A robot mops with two spinning pads, side by side. This is the wiping cover of one pad; it goes over an absorbent felt ring and is washed in the robot's station.

Heights are above the floor, diameters about the pad's axis.

- Felt: 35 mm inside, 121.8 mm outside, from 2 to 4 mm high.
- Above it, fastener rings fill the space up to the driving disc's flat face at 5 mm.
- The disc's hub, 30 mm in diameter, passes through the middle.
- The second pad's axis is 126 mm away; the pads must not drag on each other, yet leave hardly any dry stripe.
- Water arrives through twelve 5 mm holes centred on a radius of 43.3 mm.
- 3.6 N downward, 170 rpm, on wet hard floors.
- Felt and cover must not shift against each other.
- 400,000 a year.

Microfibre terry wipes, holds water and survives washing. It is stretched over the felt's shape, trimmed at its edges and sewn.

The cover is 125.8 mm across. With axes 126 mm apart, 0.2 mm remains between two pads, right down to the floor. Inside, the cloth's thickness of 2 mm leaves a 31 mm hole, 0.5 mm clear of the hub all round.

The inner hem turns up round the felt as far as the disc's face at 5 mm. It covers the felt and the fastener rings toward the hub.

At the outer edge a hem like that would leave too wide a dry stripe. It would begin to rise at a radius of 57.9 mm, so each pad would lie flat on the floor only to 115.8 mm across, and 10.2 mm would stay unwiped between the two; 3.6 N, under 1 kPa, won't press the edge flat. So the terry runs on flat to 125.8 mm and is overcast there. That leaves 0.2 mm at the floor, which the loose loops should close. The felt presses the terry down to 121.8 mm across; the last 2 mm all round lie flat by the cloth's own stiffness. The overcasting goes through the terry alone, since thread taken round the felt would pull the edge up. The felt's outer edge is bare, but it is soft and 2 mm off the floor.

Two rings of stitching, at radii of 36 and 52.5 mm, draw the terry 0.9 mm into the felt and stop it from creeping as the pad turns. They lie on either side of the water holes, which span 40.8 to 45.8 mm.

CAD program (CadQuery, mm):

```python
"""Mop pad."""

import cadquery as cq

PAD_D = 125.8
PAD_T = 4
MOP_HUB_D = 30
PAD_PILE, PAD_SEAMS, PAD_QUILT = 2, (36, 52.5), 0.9  # thickness of the terry; radii of its stitching, which draws it so far into the felt


def quilting(back):
    """Section (r, z) of the room over the terry, from its inner hem out past its flat outer edge, drawn in by the rings of stitching."""
    inner, outer = MOP_HUB_D / 2 + 0.5 + PAD_PILE, PAD_D / 2 + 1
    seams = [(r + dr, PAD_PILE + PAD_QUILT * f) for r in PAD_SEAMS for dr, f in ((-4.5, 0), (-2, 0.3), (-0.7, 1), (0.7, 1), (2, 0.3), (4.5, 0))]
    return [(inner, back), (inner, PAD_PILE + 0.7), (inner + 3, PAD_PILE), *seams, (outer, PAD_PILE), (outer, back)]


room = cq.Workplane("XZ").polyline(quilting(PAD_T + 6)).close().revolve(360, (0, 0), (0, 1))
trim = cq.Workplane("XY", origin=(0, 0, -1)).circle(PAD_D / 2).extrude(PAD_T + 2)

result = (
    cq.Workplane("XZ")
    .polyline(quilting(PAD_T + 5))
    .close()
    .offset2D(PAD_PILE)
    .revolve(360, (0, 0), (0, 1))
    .cut(room)
    .intersect(trim)  # trims the hem at the disc's face and the outer edge flat on the floor
)
```
